The rearmost cover of a servo motor protects an optical encoder and carries its receptacle. The datum is the seating face, with z rearward and y up from the shaft's axis, in mm.

Requirements:
- Centre on a ring 69.95 across and 2.5 high; seal on an O-ring of 71 bore and 1.5 cord; four M3 screws at radius 43, at 0° and every 90°.
- Clear a circuit board of radius 32 that ends at z = 14.6. Its plug stands at x = −14, y = 14 and ends at z = 23.5; the leads loop back to about z = 34.
- Carry a receptacle that faces up: flange 23 square, four M3 screws on a 17 square, body 12 across and 4 deep, with a gasket.
- End within z = 61.
- IP67, near 90 °C inside, 12,000 a year.

It is a closed cup with one side outlet, needed 12,000 times a year and hot inside. I die-cast it in A380, and a slide forms the receptacle's seat and well. Only the mouth, the seat and the holes are machined.

The leads set the length. A depth of 40 with an end wall of 2.5 leaves 37.5 inside, enough for a loop that reaches 34. The receptacle sits at x = −16.5, almost over the board's plug, so the leads hardly move sideways on their way up.

Its seat is 42.7 above the axis, clear of the round wall. The M3 holes can then be blind: they are drilled 6.5 deep and end in metal, so no screw opens a path for water. The well under the receptacle is 14 across.

The mouth is bored to 70.05, which leaves 0.1 on the ring. Four ears, 4 thick, take the screws outside the O-ring.

The part in build123d (millimetres):

```python
"""Encoder cover."""

from functools import cache
from build123d import *

STOCK = 0.5  # left on cast faces that are machined
CORE_DRAFT = 3
CLEAR = {3: 3.4, 4: 4.5, 6: 6.6}
PITCH = {3: 0.5, 4: 0.7, 5: 0.8, 6: 1.0, 12: 1.0}
RING_H = 2.5
CAP_L, CAP_R, CAP_WALL, CAP_EAR_R, CAP_EAR_T, CAP_BORE = 40, 37.3, 2.5, 43, 4, 70.05
SOCKET_X, SOCKET_Z, SOCKET_H, SOCKET_W, SOCKET_HOLES, SOCKET_WELL_D, SOCKET_TAP = -16.5, 27, 42.7, 23, 17, 14, 5.5
ON_FLOOR = (Align.CENTER, Align.CENTER, Align.MIN)


def outline(points, plane=Plane.XY):
    """A polygon; a third number rounds that corner."""
    area = sum(a[0] * b[1] - b[0] * a[1] for a, b in zip(points, points[1:] + points[:1]))
    with BuildSketch(plane) as sketch:
        Polygon(*[p[:2] for p in (points if area > 0 else points[::-1])], align=None)
        for x, y, *radius in points:
            if radius:
                fillet(sketch.vertices().sort_by_distance((x, y, 0))[0], radius[0])
    return sketch.sketch


def half_section(points):
    """An outline of (radius, z) to revolve."""
    return outline(points, Plane.XZ)


def top_plane(height, z, x=0):
    """A seat that looks up."""
    return Plane((x, height, z), x_dir=(1, 0, 0), z_dir=(0, 1, 0))


def drill_depth(size, depth):
    return depth + 2 * PITCH[size]


def tapped(size, depth):
    """Radius, thread radius, thread depth and drilled depth of a blind tapped hole."""
    return (size - PITCH[size]) / 2, size / 2, depth, drill_depth(size, depth)


@cache
def cap_room():
    inner = CAP_BORE / 2 - 0.4
    with BuildPart() as room:
        revolve(half_section([(0, -STOCK), (inner, -STOCK), (inner - 1.1, CAP_L - CAP_WALL, 2), (0, CAP_L - CAP_WALL)]), Axis.Z)
    return room.part


@cache
def cap_casting():
    seat = top_plane(SOCKET_H + STOCK, SOCKET_Z, SOCKET_X)
    with BuildPart() as casting:
        revolve(half_section([(0, -STOCK), (CAP_R + 2.3, -STOCK), (CAP_R + 2.1, CAP_EAR_T - 1, 0.8), (CAP_R, CAP_EAR_T - 1, 0.8), (CAP_R - 1, CAP_L, 4), (0, CAP_L)]), Axis.Z)
        with BuildSketch(Plane.XY.offset(-STOCK)):
            with PolarLocations(CAP_EAR_R - 3, 4):
                SlotCenterToCenter(6, 8.5)
        extrude(amount=CAP_EAR_T + STOCK, taper=CORE_DRAFT)
        with BuildSketch(seat.offset(-24)):
            RectangleRounded(SOCKET_W + 1, SOCKET_W + 1, 3.2)
        extrude(amount=24, taper=1.2)
        add(cap_room(), mode=Mode.SUBTRACT)
        with Locations(seat.offset(-22)):
            Cone(SOCKET_WELL_D / 2 - 0.85, SOCKET_WELL_D / 2, 22, rotation=(0, 0, 90), align=ON_FLOOR, mode=Mode.SUBTRACT)
    return casting.part


r = CAP_BORE / 2
with BuildPart() as cap:
    add(cap_casting())
    revolve(half_section([(0, -1), (50, -1), (50, 0), (r + 0.3, 0), (r, 0.3), (r, RING_H + 0.5), (0, RING_H + 0.5)]), Axis.Z, mode=Mode.SUBTRACT)
    with PolarLocations(CAP_EAR_R, 4):
        Hole(CLEAR[3] / 2, CAP_EAR_T + 1)
    with Locations(top_plane(SOCKET_H, SOCKET_Z, SOCKET_X)):
        Box(SOCKET_W + 2, SOCKET_W + 2, 2, align=ON_FLOOR, mode=Mode.SUBTRACT)
        with GridLocations(SOCKET_HOLES, SOCKET_HOLES, 2, 2):
            CounterBoreHole(*tapped(3, SOCKET_TAP))

result = cap.part
```
